The undercarriage of a camera drone slides into a housing that hangs from four soft dampers. A part on each side joins housing and dampers, and its inner edge is the ledge on which the sliding shoe rests. Datum: the aircraft's centre line, x = 0, with y positive to the rear. For the right side:

- Housing: stands on top, out to x = 49 mm and from y = −76 to 66 mm; M3 threads at x = 44.5, y = −58, 0 and 59 mm.
- The housing's front wall, y = −76 to −70 mm, reaches 5.5 mm below this face and must be cleared.
- Dampers: 22 mm across, M4, at x = 65, y = ±68 mm, on top.
- Shoe: head 79.6 mm wide, neck 67.6 mm wide, both centred.
- Legs pass 5 mm below the top face.
- Hard landing, level: 40 N at each damper.
- 600 a year, both sides together.

Everything this part touches lies on one plane, so it is a flat plate, routed from 2 mm phenolic laminate. It leaves 3 mm above the legs. It has no countersinks or other one-sided features, so turned over it serves the left side.

The inner edge stands at x = 34 mm. That clears the 33.8 mm half-width of the neck by 0.2 mm and puts 5.8 mm of ledge under the shoe's head. At the front the edge steps out to x = 49.5 mm to pass the housing's wall.

A landing puts 40 N on a damper, 20.5 mm outside the housing screws: 820 N mm. The front is the weaker end, since on the line of the screws the step leaves no plate ahead of y = −69.5 mm. If only the 19.5 mm from there back to the level of the slot's end, y = −50 mm, works, less the 3.2 mm screw hole, the stress is 820 / 10.9 = 75 MPa, against about 110 MPa for the laminate. The long slot between the dampers removes weight where little load passes.

The model, in build123d:

```python
"""Damper strip. The right one; turned over it is the left. Its inner edge is the lip on which the shoe slides."""

from build123d import *

SHEET = 2
M3_CLEAR = 3.2
M4_CLEAR = 4.3
DAMPER_X = 65
DAMPER_Y = 68
STRIP_IN, STRIP_OUT, STRIP_L = 34, 79, 164
BOX_W = 98
BOX_FRONT = -76
BOX_BACK = 66
BOX_WALL = 6
BOX_SCREW_X = 44.5
BOX_SCREW_YS = (-58, 0, 59)


def rounded_outline(points, radius):
    with BuildSketch() as outline:
        with BuildLine():
            Polyline(*points, close=True)
        make_face()
        fillet(outline.vertices(), radius)
    face = outline.face()
    return face if face.normal_at().Z > 0 else -face


SHOE_FRONT = BOX_FRONT + BOX_WALL

half, wide = STRIP_L / 2, BOX_W / 2 + 0.5
with BuildPart() as strip:
    with BuildSketch():
        add(rounded_outline([(STRIP_IN, SHOE_FRONT + 0.5), (wide, SHOE_FRONT + 0.5), (wide, -half), (STRIP_OUT, -half), (STRIP_OUT, half), (wide, half), (STRIP_IN, BOX_BACK)], 1.5))
        with Locations((DAMPER_X, 0)):
            SlotOverall(100, 14, rotation=90, mode=Mode.SUBTRACT)
    extrude(amount=SHEET)
    with Locations(*[(BOX_SCREW_X, y) for y in BOX_SCREW_YS]):
        Hole(M3_CLEAR / 2)
    with Locations((DAMPER_X, -DAMPER_Y), (DAMPER_X, DAMPER_Y)):
        Hole(M4_CLEAR / 2)

result = strip.part
```
